This lid closes a small greased gearbox, holds down its motor and guides the top of a vertical 3 mm steel spindle that turns at up to 370 rpm and pushes sideways with up to 10 N. Measured from the spindle's axis and the joint plane, which holds the motor's axis, the motor lies along y at x = 10 from y = -35 to -10, 20.1 across and 15.1 over its flats, with 6.1 mm bosses at both ends and two solder tags, 2 high, that stand 3 out of the end at y = -35, at x = 3.4 and 16.6; the spindle ends at z = 9.05, and a 16 mm gear on it has a 6 mm hub up to z = 6.65. The lower half has 1.5 mm walls round rooms of 20.4 x 25.2 at (10, -22.5) and 25.2 x 17.2 at (4, 0), and 4.6 mm bosses for 2.3 mm screws standing 0.8 above the joint at (-6, -24), (26, -17) and (0, 14.5); there is room up to z = 9.8, but over the boss at (26, -17) only up to 4.9, and 200,000 are made a year.

The spindle has to run in this piece, so I mould the whole lid in acetal and save a separate bush. The bearing is a 3.15 hole 2 mm long, of which 1.4 carries between the chamfers. At 10 N it sees 10 / (3 × 1.4) = 2.4 MPa, which greased acetal bears easily.

The ceiling lies 7.55 above the joint over the gears. At that height over the motor it is exactly on the upper flat, so the closed lid touches the motor but doesn't surely clamp it: if the flats measure 0.1 less, the motor has 0.1 of play. Over the can I therefore put the ceiling 0.2 higher, at 7.75, which leaves 1.3 of roof, with two pointed crush ribs there, 0.4 high and 3 long at the tip. Their tips reach 0.2 below the flat's level, so the screws still press them onto a motor that measures 0.1 less, and the crushed ribs have room to let the lid close. Half-round seats of 6.2 take its end bosses, and two saddle ribs fit round the can. A low boss round the spindle's hole stops 0.4 above the gear's hub, which limits how far the spindle can rise.

The roof is 1.5 thick over the gears, so the top is at 9.05. The outer walls follow the lower half and are 1.4 thick with their draft, and the wall between motor and gears is 1.1 to 1.3. Three ears, 2.2 thick, fit over the screw bosses, whose raised ends locate the lid. With a head 1.9 high, the screws end at 4.1, under the 4.9 allowed at (26, -17). Rooms and seats all open toward the joint, and the mould needs no slides.

The model, in CadQuery:

```python
"""Gearbox lid. Holds the motor down and carries the spindle's upper bearing.

x and y count from the spindle's axis, but z = 0 lies 34.55 below the joint."""

import math
import cadquery as cq

THIN = 1.5  # inner mouldings
RIB = 1.1
FINE_DRAFT = 0.6  # on walls, rooms and ribs
ROOT_R = THIN / 2  # inside corners between walls
SMALL_ROOT_R = 0.3  # where a mating piece lies close by
CLEAR = 2.6
BOSS = 4.6
SPIGOT, SPIGOT_PLAY = 0.8, 0.25  # a boss enters its mate so far
WELL_TOP = 25.5
WORM_MODULE = 0.5
WHEEL_TEETH = 30
WORM_D = 5
WORM_X = (WORM_D + WORM_MODULE * WHEEL_TEETH) / 2
WHEEL_HUB = 4
SHAFT_D, HUB_D = 3, 6  # spindle and the gear's hub
RUN_FIT = 0.15
RUN_BORE = SHAFT_D + RUN_FIT
MOTOR_D = 20.1
MOTOR_FLATS = 15.1
MOTOR_L = 25
MOTOR_BOSS_D = 6.1
MOTOR_TAG_X = 6.6
MOTOR_TAG_W = 2
MOTOR_FRONT = -10  # from the spindle's axis
MOTOR_Z = WELL_TOP + THIN + MOTOR_FLATS / 2
LID_CEILING = MOTOR_Z + MOTOR_FLATS / 2  # level with the motor's upper flat
CAN_CEILING = LID_CEILING + 0.2  # over the motor, where two crush ribs press it down
CRUSH_L, CRUSH_TIP, CRUSH_H = 3, 0.1, 0.4  # length and width at a rib's tip, and its height
MOTOR_ROOM = (WORM_X, MOTOR_FRONT - MOTOR_L / 2), (MOTOR_D + 0.3, MOTOR_L + 0.2)  # centre and size
GEAR_ROOM = (4, 0), (25.2, 17.2)
LID_SPOTS = [(-6, -24), (26, -17), (0, 14.5)]
LID_EAR = 7
ROOM_CORNER = 0.9
SADDLES = (4, 16)  # behind the motor's front
JOURNAL_TOP = 37
NECK_TOP = JOURNAL_TOP + 0.1
HUB_Z, LID_PLAY = NECK_TOP + 0.1, 0.4  # foot of the worm wheel's hub, and the room over it


def tan(degrees):
    return math.tan(math.radians(degrees))


CENTRE = [(0, 0)]


def facing(at, root, tip):
    """A workplane at z = root that looks towards z = tip."""
    return cq.Workplane(cq.Plane((at[0], at[1], root), (1, 0, 0), (0, 0, math.copysign(1, tip - root))))


def slab(at, size, root, tip, r=0, draft=FINE_DRAFT):
    """A drafted wall, block or pocket with corners of radius r, of the given size at its tip."""
    height = abs(tip - root)
    grow = height * tan(draft)
    width, length = size[0] + 2 * grow, size[1] + 2 * grow
    plan = facing(at, root, tip)
    if r:
        plan = plan.placeSketch(cq.Sketch().rect(width, length).vertices().fillet(r + grow))
    else:
        plan = plan.rect(width, length)
    return plan.extrude(height, taper=draft)


def gearbox_walls(root):
    """Motor cradle and gear room from root to the joint on the motor's axis."""
    lean = 2 * (root - MOTOR_Z) * tan(FINE_DRAFT)
    motor, gears = [
        slab(at, [v + 2 * THIN - lean for v in size], MOTOR_Z, root, ROOM_CORNER + THIN)
        for at, size in (MOTOR_ROOM, GEAR_ROOM)
    ]
    # inside corners where the two rooms' walls meet
    (mx, my), (mw, ml) = MOTOR_ROOM
    (gx, gy), (gw, gl) = GEAR_ROOM
    middle = (MOTOR_Z + root) / 2
    right = cq.selectors.NearestToPointSelector((gx + gw / 2 + THIN, my + ml / 2 + THIN, middle))
    left = cq.selectors.NearestToPointSelector((mx - mw / 2 - THIN, gy - gl / 2 - THIN, middle))
    return motor.union(gears).edges(right + left).fillet(ROOT_R)


def gearbox_rooms(floor):
    """The rooms for motor and gears from the joint up to their ceilings, at CAN_CEILING and z = floor, with the seats of the motor's bosses and tags."""
    back = MOTOR_FRONT - MOTOR_L
    motor, gears = [
        slab(at, size, MOTOR_Z, ceiling, ROOM_CORNER).faces(">Z").edges().fillet(ROOT_R)
        for (at, size), ceiling in ((MOTOR_ROOM, CAN_CEILING), (GEAR_ROOM, floor))
    ]
    can = (
        cq.Workplane("XZ", origin=(WORM_X, MOTOR_FRONT, MOTOR_Z))
        .circle((MOTOR_D + 0.2) / 2)
        .extrude(MOTOR_L, both=True)
    )
    for y in SADDLES:  # saddles over the can
        saddle = slab((WORM_X, MOTOR_FRONT - y), (MOTOR_D + 2, RIB), CAN_CEILING, (MOTOR_Z + floor) / 2)
        motor = motor.cut(saddle.cut(can))
    bosses = (
        cq.Workplane("XZ", origin=(WORM_X, MOTOR_FRONT - MOTOR_L / 2, MOTOR_Z))
        .circle((MOTOR_BOSS_D + 0.1) / 2)
        .extrude((MOTOR_L + 5) / 2, both=True)
    )
    tags = (
        cq.Workplane("XY", origin=(WORM_X, back - 1, MOTOR_Z))
        .pushPoints([(-MOTOR_TAG_X, 0), (MOTOR_TAG_X, 0)])
        .box(2, 4, MOTOR_TAG_W + 1)
    )
    return motor.union(gears).union(bosses).union(tags)


def lid_roots():
    """For each lid screw, a point inside the nearest wall."""
    return [(x, 0) if abs(x) < 1 else (WORM_X, y) for x, y in LID_SPOTS]


EAR_T = SPIGOT + 1.4


def ear_holes(body, spots, seat):
    """Screw holes in ears that sit over the bosses' spigots."""
    joint = cq.Workplane("XY", origin=(0, 0, seat))
    mouth_r = (BOSS + SPIGOT_PLAY) / 2 + SPIGOT * tan(10)
    return (
        body.copyWorkplane(joint)
        .pushPoints(spots)
        .circle(mouth_r)
        .cutBlind(SPIGOT, taper=10)
        .copyWorkplane(joint)
        .pushPoints(spots)
        .circle(CLEAR / 2)
        .cutBlind(EAR_T)
    )


top, foot = LID_CEILING + THIN, HUB_Z + WHEEL_HUB + LID_PLAY

lid = gearbox_walls(top).faces(">Z").edges().fillet(ROOT_R + THIN)

for a, b in zip(LID_SPOTS, lid_roots()):
    ear = (
        cq.Workplane("XY", origin=((a[0] + b[0]) / 2, (a[1] + b[1]) / 2, MOTOR_Z))
        .slot2D(
            math.dist(a, b) + LID_EAR + 0.4,
            LID_EAR + 0.4,
            math.degrees(math.atan2(a[1] - b[1], a[0] - b[0])),
        )
        .extrude(EAR_T)
    )
    lid = lid.union(ear)

# the ears' full width, where their tops meet the walls
lid = (
    lid.edges("%LINE")
    .filter(lambda e: abs(e.Center().z - MOTOR_Z - EAR_T) < 0.01 and e.Length() > LID_EAR)
    .fillet(ROOT_R)
)

lid = lid.cut(gearbox_rooms(LID_CEILING))

for y in SADDLES:  # crush ribs, in the middle of the saddles
    lid = lid.union(
        slab((WORM_X, MOTOR_FRONT - y), (CRUSH_L, CRUSH_TIP), CAN_CEILING, CAN_CEILING - CRUSH_H, draft=30)
    )

# spindle bearing
hub_h = LID_CEILING - foot
hub = (
    facing((0, 0), LID_CEILING, foot)
    .circle(HUB_D / 2 + hub_h * tan(FINE_DRAFT))
    .extrude(hub_h, taper=FINE_DRAFT)
)
lid = (
    lid.union(hub)
    .edges(cq.selectors.NearestToPointSelector((0, 0, LID_CEILING)))
    .fillet(SMALL_ROOT_R)
)
lid = (
    lid.copyWorkplane(facing((0, 0), foot, HUB_Z))
    .pushPoints(CENTRE)
    .cskHole(RUN_BORE, RUN_BORE + 2 * 0.3, 90)
)

result = ear_holes(lid, LID_SPOTS, MOTOR_Z)
```
